Disinfectant mist leaves a robot at the top of its chimney, through this piece. Heights count from its seat, on the chimney's axis.

- Seat: a flat plastic disc, 222 across, with a bore of 80; 5 mm of that bore's depth is free below the seat.
- The mist comes up a tube of 70 bore that ends below.
- Four 4.2 mm tapping screws come from below on a 92 radius and reach 11 above the seat.
- Condensed mist must run back into the tube, not down the outside.
- No sharp edges: people wipe it, and may take hold of it.
- Always wet with disinfectant while running.
- 200 a year.

Mist condenses on whatever it touches, so the inside is a funnel: from the tube's 70 mm bore it opens to 160 mm at the top, 33 mm above the seat. Its wall falls inward at about 34 degrees, and drops run back down the tube. The flare is there for draining; it widens too fast to slow the air evenly.

At the rim this wall meets the outer slope in a crest, rounded to 2 mm. A funnel that opened to only 150 mm would leave the rim level for 5 mm, between 150 and 160 mm across, and drops that gather there could run down the outside.

HDPE stands the disinfectant without a coating. The piece is round and needed 200 times a year, so it is turned from a disc.

A spigot 79.7 mm across and 4 mm long centres it in the seat's bore. The outside matches the seat's 222 mm, then slopes in to 198 mm and on to the rim, with 8 mm radii where hands touch.

Four pilot holes of 3.2 mm, 15 mm deep, take the screws from below. They end inside the solid, so no screw shows and none leaks.

CAD program (build123d, mm):

```python
"""Outlet crown."""

import math
from build123d import *

def ring(radius, count, first=0):
    return [(radius * math.cos(a), radius * math.sin(a)) for a in (math.radians(first + 360 * k / count) for k in range(count))]


PILOT = 3.2                                               # for tapping screws of 4.2
UP = (Align.CENTER, Align.CENTER, Align.MIN)
OUTLET_Z = 1345
HEIGHT = 1390
OUTLET_D, OUTLET_T, CROWN_TOP_D, MOUTH_D, CROWN_SCREW_R = 222, 12, 198, 160, 92
TUBE_BORE = 70
SPIGOT_D = 80


def turned(*points):
    """The half section of a turned piece, from (radius, z) points."""
    with BuildSketch() as section:
        with BuildLine():
            Polyline(*points, close=True)
        make_face()
    return section.sketch


def outlet_crown_section():
    r, top, spigot = OUTLET_D / 2, HEIGHT - OUTLET_Z - OUTLET_T, SPIGOT_D / 2 - 0.15
    with BuildSketch() as section:
        add(turned((TUBE_BORE / 2, -4), (spigot - 0.5, -4), (spigot, -3.5), (spigot, 0), (r - 1, 0), (r, 1), (r, 8), (CROWN_TOP_D / 2, top - 6),
                   (MOUTH_D / 2, top), (TUBE_BORE / 2, 3)))
        fillet(section.vertices().filter_by(lambda v: v.X > CROWN_TOP_D / 2 - 1 and v.Y > 2), 8)
        fillet(section.vertices().group_by(Axis.Y)[-1], 2)    # a crest, with no level rim for drops to gather on
    return section.sketch


with BuildPart() as crown:
    revolve(Plane.XZ * outlet_crown_section(), Axis.Z)
    with Locations(*ring(CROWN_SCREW_R, 4)):
        Cylinder(PILOT / 2, 15, align=UP, mode=Mode.SUBTRACT)

result = crown.part
```
